Behind this door in a walking robot's back sits a 3.5 kg battery pack, which the door must keep pressed into its socket against about 100 N when a step jolts it by 3 g. Take the rear rim of the battery bay as datum: the pack ends 0.6 mm inside it, the bay has two M4 threads at half height, 164 mm apart, and the back's outer surface leans, 8 mm behind the rim at the door's foot and 20 mm at its top. A grip is sunk in the pack's rear face, 80 mm wide, 25 high and 14 deep, its middle 19 mm below the line of the threads. The opening in the back is 156 mm wide and 186 high, with round bays of 10 mm radius about the threads; a foam pad, 60 x 40 x 12 mm, goes between door and pack, and users in gloves change packs without tools. Fifty doors are needed a year.

The inner face is flat against the bay and the outer one follows the leaning back, so the door is a wedge, 8 to 20 mm thick. Printing in PA12 powder makes that shape without a mould; paint matches it to the shell.

Solid, it would be heavy. Three pockets from inside, 5, 8 and 11 mm deep, step with the slope and leave a wall of about 4 to 8 mm. The bars between them run across the door, above and below the screws, and stiffen it against the pack's push.

The foam sits in the middle pocket. From its floor to the pack there are 8.6 mm, so the 12 mm pad is squeezed by 28% and keeps pressing, but only where it meets the pack. Left whole in the middle of the pocket, it would have 21 of its 40 mm of height over the pack's grip and press with less than half its area. So it is cut lengthwise into two strips, 60 x 20 mm, which are stuck end to end along the pocket's upper edge, 4.5 mm above the grip. To hold 100 N on their 2400 mm², the foam must press with at least 42 kPa at this squeeze; soft sealing foam gives less, so the foam is ordered by that figure.

Two knurled M4 screws pass 13 mm of solid plastic at the ears. Their seats are sunk only 1 mm, so the heads stand proud for gloved fingers. A gap of 0.4 mm runs all round.

CAD program (FreeCAD, mm):

```python
"""Battery door, drawn in its place in the robot: x forward, y to the left, z up from the hip axes. The bay's rear rim is at x = -90, its two threads at z = 254."""

import FreeCAD as App
import Part
from FreeCAD import Vector

CLEAR = {2.5: 2.9, 3: 3.4, 4: 4.5, 5: 5.5, 6: 6.6}  # ISO 273 medium
SEAM = 0.4
PLATE = 8
TORSO = [(124, -96, 85, -72, 112), (350, -110, 85, -72, 112)]  # z, back, back_y, flank_rear, flank_y
TORSO_CREASE = 7
FLOOR_Z = 148
BATTERY = (80, 150, 180)
BATTERY_X = -90
BATTERY_Z = FLOOR_Z + PLATE + 8
DOOR_POCKETS = ((168, 215, 5), (221, 272, 8), (278, 332, 11))
DOOR_SCREWS, DOOR_GRIP = [(y, BATTERY_Z + BATTERY[2] / 2) for y in (-82, 82)], 13  # the knurled heads stand clear of the back
BACK_X = TORSO[1][1]


def rounded_box(y0, y1, z0, z1, radius, start, end):
    """A box from start to end along x, its four edges along x rounded."""
    box = Part.makeBox(end - start, y1 - y0, z1 - z0, Vector(start, y0, z0))
    edges = [e for e in box.Edges if abs(e.Vertexes[0].X - e.Vertexes[1].X) > 1e-6]
    return box.makeFillet(radius, edges)


def discs(points, d, start, end):
    """Cylinders from start to end along x."""
    return [Part.makeCylinder(d / 2, end - start, Vector(start, y, z), Vector(1, 0, 0)) for y, z in points]


def crease_end(corner, other):
    return corner + (other - corner).normalize() * (TORSO_CREASE / 2)


def line(a, b):
    return Part.LineSegment(a, b).toShape()


def crease(a, corner, b):
    curve = Part.BezierCurve()
    curve.setPoles([a, corner, b])
    return curve.toShape()


def torso_back():
    """The rear of the torso's outer skin, closed off inside the flanks."""
    hoops = []
    for z, back, back_y, flank_rear, flank_y in TORSO:
        flank_right, back_right = Vector(flank_rear, -flank_y, z), Vector(back, -back_y, z)
        back_left, flank_left = Vector(back, back_y, z), Vector(flank_rear, flank_y, z)
        p = [
            crease_end(flank_right, back_right),
            crease_end(back_right, flank_right),
            crease_end(back_right, back_left),
            crease_end(back_left, back_right),
            crease_end(back_left, flank_left),
            crease_end(flank_left, back_left),
        ]
        hoops.append(Part.Wire([
            line(p[0], p[1]),
            crease(p[1], back_right, p[2]),
            line(p[2], p[3]),
            crease(p[3], back_left, p[4]),
            line(p[4], p[5]),
            line(p[5], p[0]),
        ]))
    return Part.makeLoft(hoops, True, True)


def door_opening(by, start, end):
    opening = rounded_box(by - 78, 78 - by, BATTERY_Z - 3 + by, BATTERY_Z + BATTERY[2] + 3 - by, 4, start, end)
    return opening.multiFuse(discs(DOOR_SCREWS, 20 - 2 * by, start, end)).removeSplitter()


door = torso_back().common(door_opening(SEAM, BACK_X - 5, BATTERY_X))
for low, high, depth in DOOR_POCKETS:
    door = door.cut(rounded_box(-68, 68, low, high, 6, BATTERY_X - depth, BATTERY_X))
for hole in discs(DOOR_SCREWS, CLEAR[4], BACK_X, BATTERY_X) + discs(DOOR_SCREWS, 9, BACK_X, BATTERY_X - DOOR_GRIP):
    door = door.cut(hole)

result = door.removeSplitter()
Part.show(result)
```
